The outermost layer of a flat-wire coil is 2.6 mm thick and stops one turn short, which leaves an empty ring 5 mm high between its last turn and the lower flange, around a layer measuring 65.8 x 80.8 mm with 14.9 mm corners. This part fills that ring so that the last turn cannot slip down, and holds the 4.75 x 2.36 mm wire's end, which leaves forwards 2 mm beside the centre line and 3 mm above the flange. The next coil is 9 mm away, the place sees class F heat and varnish, and 18,000 are needed a year.

A moulded ring would have to be split to pass the wire's end. Aramid paper tape can be wound on at the same bench as the coil, stands the heat and soaks up the varnish that locks it.

The tape first fills the ring, 5 mm high and 2.6 mm thick, flush with the layer above. It leaves a gap at the front where the wire's end lies and turns outwards. More tape then goes right round the outside, 0.5 mm thick and 6 mm high. This wrap passes over the wire's end and laps 1 mm up past the filling, so the end is bound down before the varnish sets. Where the wire comes out, each lap is slit and slipped over it, which leaves about 0.6 mm of tape above and below the wire.

Keeping the wrap to 0.5 mm matters for cooling: with the same on the next coil, 8 of the 9 mm between them stay open.

The part in CadQuery (millimetres):

```python
"""End packing. Paper tape that fills the outer layer beside its last turn, and is then wrapped over that turn to bind its end."""

import cadquery as cq

WIRE_W, WIRE_T, WIRE_R = 4.75, 2.36, 0.8  # bare
LAYERS, LAYER_TURNS = 5, 17
TURN_PITCH, LAYER_T = 5, 2.6  # the wire is 4.9 x 2.51 over its enamel, and each layer lies on 0.05 of aramid paper
WRAP_T, WRAP_H = 0.5, 6  # tape round the last turn
COIL_H = (LAYER_TURNS + 1) * TURN_PITCH
BUILD = LAYERS * LAYER_T
FORMER_W, FORMER_D, FORMER_R, SIDE_CROWN, FACE_CROWN = 45, 60, 4.5, 0.4, 1.5  # crowned, so that the wire lies tight
COIL_D = FORMER_D + 2 * BUILD
LEAD_BEND_R = 4
LEAD_TAIL = 8
FINISH_INSET = 1.8
FINISH_DROOP = 8
FINISH_X = 2
FINISH_Z = -42
BARREL_L = 9
BARREL_AT = 17
FINISH = (
    cq.Location((FINISH_X, -COIL_D / 2, FINISH_Z))
    * cq.Location((0, 0, 0), (1, 0, 0), FINISH_DROOP)
    * cq.Location((0, 0, 0), (0, 1, 0), -90)
)  # the wire's wide side stands upright


def former_outline(grow=0):
    """The outside of the bobbin's tube, or of the layers that build up on it by grow."""
    x, y = FORMER_W / 2 - SIDE_CROWN, FORMER_D / 2 - FACE_CROWN
    outline = (
        cq.Workplane("XY")
        .moveTo(x, -y)
        .threePointArc((FORMER_W / 2, 0), (x, y))
        .threePointArc((0, FORMER_D / 2), (-x, y))
        .threePointArc((-FORMER_W / 2, 0), (-x, -y))
        .threePointArc((0, -FORMER_D / 2), (x, -y))
        .close()
        .val()
    )
    outline = outline.fillet2D(FORMER_R, outline.Vertices())
    if grow:
        outline = outline.offset2D(grow)[0]
    return cq.Workplane("XY").add(outline).toPending()


def lead(inset):
    """The wire's end: it leaves its layer, inset behind the coil's face, and runs along -y into the lug."""
    path = (
        cq.Workplane("YZ")
        .moveTo(-BARREL_AT - BARREL_L, 0)
        .lineTo(inset - LEAD_BEND_R, 0)
        .tangentArcPoint((LEAD_BEND_R, -LEAD_BEND_R))
        .lineTo(inset, -LEAD_TAIL)
    )
    return (
        cq.Workplane("XZ", origin=(0, -BARREL_AT - BARREL_L, 0))
        .placeSketch(cq.Sketch().rect(WIRE_W, WIRE_T).vertices().fillet(WIRE_R))
        .sweep(path)
    )


filling = (
    former_outline(BUILD)
    .extrude(TURN_PITCH)
    .cut(former_outline(BUILD - LAYER_T).extrude(TURN_PITCH))
    .cut(
        cq.Workplane("XY")
        .box(LEAD_TAIL + 2 * WIRE_T, BUILD, TURN_PITCH, centered=(True, True, False))
        .translate((FINISH_X + LEAD_TAIL / 2, -COIL_D / 2, 0))  # the turn's end lies here
    )
)
wrap = (
    former_outline(BUILD + WRAP_T)
    .extrude(WRAP_H)
    .cut(former_outline(BUILD).extrude(WRAP_H))
)
finish = lead(FINISH_INSET).val().moved(cq.Location((0, 0, COIL_H / 2)) * FINISH)

result = filling.union(wrap).cut(cq.Workplane(obj=finish))
```
